This part closes the pressure chamber of a water valve actuator and carries its controls. Heights are from the joint face, positive outward; x runs from the main axis toward the solenoid.

- Body: 58 mm register, 1.5 mm deep, with the diaphragm's rim clamped at its bottom; four M6 bolts on a 70 mm circle, 57 degrees off x.
- Flow stem, on the axis: M12 x 1.5, put in from inside; 15 mm collar stopping at 11.5; 7.92 mm plain end with a 5.5 x 1.5 O-ring at 49. It moves 9 mm inward and takes 1.3 kN outward.
- Plunger, on the axis: 32 mm washer with its top at -4.3, nut 13 mm across flats up to -0.3, 8 mm shaft up to 0.5. It lifts 9 mm, until the shaft meets the stem. A 2.37 mm rod on the stem runs in the shaft's 2.5 mm orifice and leaves the refill gap.
- Solenoid, at x = 34: M20 x 1 base, 16 x 1.5 O-ring on a floor at 11.5. A rubber tip shuts the pilot at 12.7; water may hold it with 3 N at most.
- Pilot exhaust: leaves through the joint at x = 34, with three times the area of the 0.5 mm² refill gap. A 3 x 1.5 O-ring sunk in the body seals it against the joint face.
- Bleed screw: M8 x 1, 11 mm long, 8 x 1.5 O-ring, head face at x = -23, height 15.5, leaning out 40 degrees.
- 10.3 bar; 20,000 a year.

Three threaded bosses on a hollow dome suit a casting, so the cover is sand cast in phosphor bronze, parted at the joint and cored for the chamber. The socket overhangs, so a second small core forms its underside.

The pilot seat is cut in the cover itself. Its 1.4 mm port has 1.54 mm², three times the refill gap. The 1.8 mm land gives 1.03 x 2.54 = 2.6 N at full pressure. A slanted 2 mm hole feeds the socket from the chamber.

In the tower the thread is drilled past the tap's lead. Its 10.5 mm crests clear the stem's O-ring by 1 mm a side, and a 30 degree lead-in guides the ring into the 8 mm bore. That bore starts at 38.4, so the ring is still inside when the stem is 9 mm in.

The 57.9 mm spigot centres the cover and clamps the diaphragm. Its mouth is rounded where the rubber may lie. The bleed O-ring sits in a 1.2 mm deep counterbore and is squeezed 20 %.

The part in FreeCAD (millimetres):

```python
"""Cover."""

import FreeCAD as App
import Part
from FreeCAD import Vector
from math import acos, asin, cos, degrees, radians, sin, tan

BOWL_D = 62
BOLT_CIRCLE, LUG_ANGLE, LUG_R, LUG_BLEND = 70, 57, 6, 4
BOLT_CLEAR_D = 6.6
CHAMBER_D = 47
FLOOR_R = 4
LIP_R = 1
REGISTER_D, REGISTER_H, REGISTER_PLAY = 58, 1.5, 0.1  # the cover's spigot centres the rod in the shaft
PILOT_X = 34
PILOT_BOSS_D = 15.5
DRAFT, EDGE_R, BLEND_R, STOCK = 1.2, 1, 2, 1.5  # the body's pattern parts on y = 0, the cover's at the joint
GLAND = 1.2
COVER_T, DOME_H, BOLT_BOSS_D, BOLT_SEAT_Z = 5.5, 14.5, 13, 6.5
TOWER_D, TOWER_TOP_D, TOWER_H, CEILING_Z, CEILING_D, ROOF_Z = 18, 14.5, 52, 11.5, 16, 4.5
SOCKET_D, SOCKET_UNDER, SOCKET_TOP, SOCKET_FLOOR = 28, 8.5, 22.5, 11.5
SOCKET_THREAD, FINE_PITCH, TAP_LEAD = 20, 1, 2.5  # the lead of a blind-hole tap in pitches
PORT_D, PORT_L, PILOT_SEAT_D, PILOT_SEAT_H = 1.4, 4, 1.8, 1.2  # 10.3 bar holds the armature on this seat with 2.6 N
PILOT_SEAT_FLANK = 30  # steep, so that the tip seals on the land alone
PASSAGE_D, INLET_X, INLET_SLOPE = 2, 29.3, 30  # drilled ways to and from the socket
BLEED_X, BLEED_Z, BLEED_TILT, BLEED_BOSS_D, BLEED_FOOT_D = -23, 15.5, 40, 15, 20
BLEED_FOOT_L, BLEED_GLAND_D, BLEED_HOLE_L = 24, 12, 16
STUD_D = 8
STEM_D = 8
COLLAR_T = 2
STEM_THREAD, STEM_PITCH, STEM_THREAD_TOP = 12, 1.5, 21  # the tower's crests clear the O-ring by 1 a side
LEAD_IN_D = 10
LEAD_IN_ANGLE = 30
STEM_TAPPED = CEILING_Z - COLLAR_T + STEM_THREAD_TOP + TAP_LEAD * STEM_PITCH
STEM_DRILLED = STEM_TAPPED + 1.5 * STEM_PITCH
LEAD_IN_Z = STEM_DRILLED + 0.3 * (STEM_THREAD - STEM_PITCH - LEAD_IN_D)
PILOT_SEAT_FOOT = PILOT_SEAT_D / 2 + PILOT_SEAT_H * tan(radians(PILOT_SEAT_FLANK))
SOCKET_TAPPED = SOCKET_FLOOR + PILOT_SEAT_H + 1.5 * FINE_PITCH
BOLT_X, BOLT_Y = BOLT_CIRCLE / 2 * cos(radians(LUG_ANGLE)), BOLT_CIRCLE / 2 * sin(radians(LUG_ANGLE))
BOLTS = [(BOLT_X, BOLT_Y), (-BOLT_X, BOLT_Y), (-BOLT_X, -BOLT_Y), (BOLT_X, -BOLT_Y)]
BLEED_FACE = App.Placement(Vector(BLEED_X, 0, BLEED_Z), App.Rotation(Vector(0, 1, 0), -BLEED_TILT))
INLET_AXIS = App.Placement(Vector(INLET_X, 0, SOCKET_FLOOR), App.Rotation(Vector(0, 1, 0), -90 - INLET_SLOPE))


def line(start, end):
    """A straight edge."""
    return Part.LineSegment(start, end).toShape()


def arc(start, middle, end):
    """A circular edge through three points."""
    return Part.Arc(start, middle, end).toShape()


def turned(*corners, x=0):
    """A solid turned about the upright axis at x, from half section corners (r, z) or (r, z, fillet radius)."""
    points = [Vector(x, corner[0], corner[1]) for corner in corners]
    edges, last = [], points[0]
    for i in range(1, len(corners)):
        point = points[i]
        if len(corners[i]) == 3:
            radius = corners[i][2]
            before = (points[i - 1] - point).normalize()
            after = (points[i + 1] - point).normalize()
            half = before.getAngle(after) / 2
            start, end = point + before * (radius / tan(half)), point + after * (radius / tan(half))
            middle = point + (before + after).normalize() * (radius / sin(half) - radius)
            edges += [line(last, start), arc(start, middle, end)]
            last = end
        else:
            edges.append(line(last, point))
            last = point
    edges.append(line(last, points[0]))
    return Part.Face(Part.Wire(edges)).revolve(Vector(x, 0, 0), Vector(0, 0, 1), 360)


def polar(r, angle, x=0, y=0):
    """The point at a distance and an angle in degrees from (x, y)."""
    return x + r * cos(radians(angle)), y + r * sin(radians(angle))


def lug_outline(inset, z):
    """The joint's outline: the bowl and four lugs, each with one flank along the pull of the body's pattern."""
    bowl, lug_r, blend = BOWL_D / 2 - inset, LUG_R - inset, LUG_BLEND + inset
    flank = BOLT_CIRCLE / 2 * cos(radians(LUG_ANGLE - DRAFT)) + lug_r  # from the axis to the flank along the pull
    first = DRAFT + degrees(acos((flank + blend) / (bowl + blend)))
    second = LUG_ANGLE + degrees(asin((lug_r + blend) / (bowl + blend)))
    first_centre, second_centre = polar(bowl + blend, first), polar(bowl + blend, second)
    lug = [
        polar(bowl, first),
        polar(blend, (first + DRAFT) / 2 + 180, *first_centre),
        polar(blend, DRAFT + 180, *first_centre),
        polar(lug_r, DRAFT, BOLT_X, BOLT_Y),
        polar(lug_r, LUG_ANGLE, BOLT_X, BOLT_Y),
        polar(lug_r, LUG_ANGLE + 90, BOLT_X, BOLT_Y),
        polar(blend, LUG_ANGLE + 270, *second_centre),
        polar(blend, (second + LUG_ANGLE + 90) / 2 + 180, *second_centre),
        polar(bowl, second),
    ]
    lugs = [
        lug,
        [(-x, y) for x, y in reversed(lug)],
        [(-x, -y) for x, y in lug],
        [(x, -y) for x, y in reversed(lug)],
    ]
    lugs = [[Vector(x, y, z) for x, y in points] for points in lugs]
    edges = []
    for i, middle in enumerate([(0, bowl), (-bowl, 0), (0, -bowl), (bowl, 0)]):
        p = lugs[i]
        edges += [
            arc(p[0], p[1], p[2]),
            line(p[2], p[3]),
            arc(p[3], p[4], p[5]),
            line(p[5], p[6]),
            arc(p[6], p[7], p[8]),
            arc(p[8], Vector(*middle, z), lugs[(i + 1) % 4][0]),
        ]
    return Part.Wire(edges)


def web_outline(inset, z):
    """The outline of the exhaust boss and its web."""
    r, start = PILOT_BOSS_D / 2 - inset, PILOT_X / 2
    return Part.Wire([
        line(Vector(start, -r, z), Vector(PILOT_X, -r, z)),
        arc(Vector(PILOT_X, -r, z), Vector(PILOT_X + r, 0, z), Vector(PILOT_X, r, z)),
        line(Vector(PILOT_X, r, z), Vector(start, r, z)),
        arc(Vector(start, r, z), Vector(start - r, 0, z), Vector(start, -r, z)),
    ])


def drafted(outline, foot, top):
    """An upright solid over an outline, with draft."""
    inset = (top - foot) * tan(radians(DRAFT))
    return Part.makeLoft([outline(0, foot), outline(inset, top)], True, True)


def round_boss(d, foot, top):
    """An upright cast boss, d across at its top, with draft."""
    return turned((0, foot), (d / 2 + (top - foot) * tan(radians(DRAFT)), foot), (d / 2, top, EDGE_R), (0, top))


def cover_casting():
    """The cover's outside as cast, with its machining stock."""
    tower, under = TOWER_D / 2, REGISTER_H + STOCK
    casting = drafted(lug_outline, -under, COVER_T)
    casting = casting.makeFillet(EDGE_R, [e for e in casting.Edges if e.BoundBox.ZMin > COVER_T - 0.01])
    casting = casting.fuse(
        turned((0, COVER_T - 1), (BOWL_D / 2 - 4, COVER_T - 1), (tower + 0.3, DOME_H, 3), (tower - 0.2, STEM_DRILLED),
               (TOWER_TOP_D / 2, TOWER_H + STOCK), (0, TOWER_H + STOCK))
    )
    for x, y in BOLTS:
        casting = casting.fuse(round_boss(BOLT_BOSS_D, -under, BOLT_SEAT_Z + STOCK).translated(Vector(x, y, 0)))
    # The socket overhangs the exhaust boss, whose web walls the inlet in
    casting = casting.fuse(drafted(web_outline, -under, SOCKET_FLOOR + REGISTER_H - under))
    casting = casting.fuse(round_boss(SOCKET_D, SOCKET_UNDER, SOCKET_TOP + STOCK).translated(Vector(PILOT_X, 0, 0)))
    # The bleed boss rises from an upright foot to a slanted face
    centre = Vector(BLEED_FOOT_L / 2 - BOWL_D / 2 + 1.8, 0, COVER_T - 1)
    foot = Part.Wire(Part.Ellipse(centre, BLEED_FOOT_L / 2, BLEED_FOOT_D / 2).toShape())
    top = Part.Wire(Part.makeCircle(BLEED_BOSS_D / 2))
    top.Placement = BLEED_FACE
    top.translate(Vector(0, 0, STOCK))
    casting = casting.fuse(Part.makeLoft([foot, top], True, False))
    root = App.BoundBox(
        -BOWL_D / 2, -BLEED_FOOT_D / 2 - 1, COVER_T - 0.5, -tower, BLEED_FOOT_D / 2 + 1, DOME_H
    )
    return casting.makeFillet(BLEND_R, [e for e in casting.Edges if root.isInside(e.BoundBox)])


def cover_core(prints):
    """The sand core that forms the pressure chamber."""
    mouth, ceiling = CHAMBER_D / 2 - STOCK, CEILING_Z - STOCK
    return turned((0, -prints), (mouth - 1, -prints), (mouth, -REGISTER_H - STOCK), (mouth - 0.5, ROOF_Z - 1, 3),
                  (CEILING_D / 2 + 1, ceiling, 3), (0, ceiling))


seat, spigot, mouth = PILOT_SEAT_D / 2, (REGISTER_D - REGISTER_PLAY) / 2, CHAMBER_D / 2
cover = cover_casting().cut(cover_core(5))
# Joint face, the spigot that clamps the diaphragm, and the smooth mouth that backs it when the chamber is bled
cover = cover.cut(
    turned((0, ROOF_Z), (mouth, ROOF_Z, FLOOR_R), (mouth, -REGISTER_H, LIP_R), (spigot, -REGISTER_H), (spigot, 0),
           (BOWL_D, 0), (BOWL_D, -5), (0, -5))
)
cover = cover.cut(Part.makeCylinder(TOWER_D / 2, 2 * STOCK, Vector(0, 0, TOWER_H)))
for x, y in BOLTS:
    cover = cover.cut(Part.makeCylinder(BOLT_BOSS_D / 2 + 1.5, DOME_H, Vector(x, y, BOLT_SEAT_Z)))
    cover = cover.cut(Part.makeCylinder(BOLT_CLEAR_D / 2, DOME_H, Vector(x, y, -REGISTER_H)))
# Tower: the stem's stop face, its thread with room for the tap, and the O-ring's lead-in and bore
tap_drill, lead_in = (STEM_THREAD - STEM_PITCH) / 2, (LEAD_IN_D - STEM_D) / 2 / tan(radians(LEAD_IN_ANGLE))
cover = cover.cut(
    turned((0, 0), (CEILING_D / 2, 0), (CEILING_D / 2, CEILING_Z), (STEM_THREAD / 2, CEILING_Z),
           (STEM_THREAD / 2, STEM_TAPPED), (tap_drill, STEM_TAPPED), (tap_drill, STEM_DRILLED),
           (LEAD_IN_D / 2, LEAD_IN_Z), (STEM_D / 2, LEAD_IN_Z + lead_in), (STEM_D / 2, TOWER_H), (0, TOWER_H))
)
# Solenoid socket round the raised pilot seat, with its port and its inlet
socket, tap_drill, tapped = SOCKET_THREAD / 2, (SOCKET_THREAD - FINE_PITCH) / 2, SOCKET_TAPPED
cover = cover.cut(
    turned((0, 0), (PORT_D / 2, 0), (PORT_D / 2, SOCKET_FLOOR + PILOT_SEAT_H), (seat, SOCKET_FLOOR + PILOT_SEAT_H),
           (PILOT_SEAT_FOOT, SOCKET_FLOOR), (tap_drill, SOCKET_FLOOR), (tap_drill, tapped), (socket, tapped),
           (socket, SOCKET_TOP), (SOCKET_D / 2 + 1, SOCKET_TOP), (SOCKET_D / 2 + 1, SOCKET_TOP + 5),
           (0, SOCKET_TOP + 5), x=PILOT_X)
)
cover = cover.cut(
    Part.makeCylinder(PASSAGE_D / 2, SOCKET_FLOOR + PILOT_SEAT_H - PORT_L, Vector(PILOT_X, 0, 0))
)
inlet = Part.makeCylinder(PASSAGE_D / 2, CHAMBER_D / 2, Vector(0, 0, -PASSAGE_D))
inlet.Placement = INLET_AXIS
cover = cover.cut(inlet)
for tool in (
    Part.makeCylinder(BLEED_FOOT_D / 2, 5),
    Part.makeCylinder(BLEED_GLAND_D / 2, GLAND, Vector(0, 0, -GLAND)),
    Part.makeCylinder(STUD_D / 2, BLEED_HOLE_L, Vector(0, 0, -BLEED_HOLE_L)),
):
    tool.Placement = BLEED_FACE
    cover = cover.cut(tool)

result = cover.removeSplitter()
Part.show(result)
```
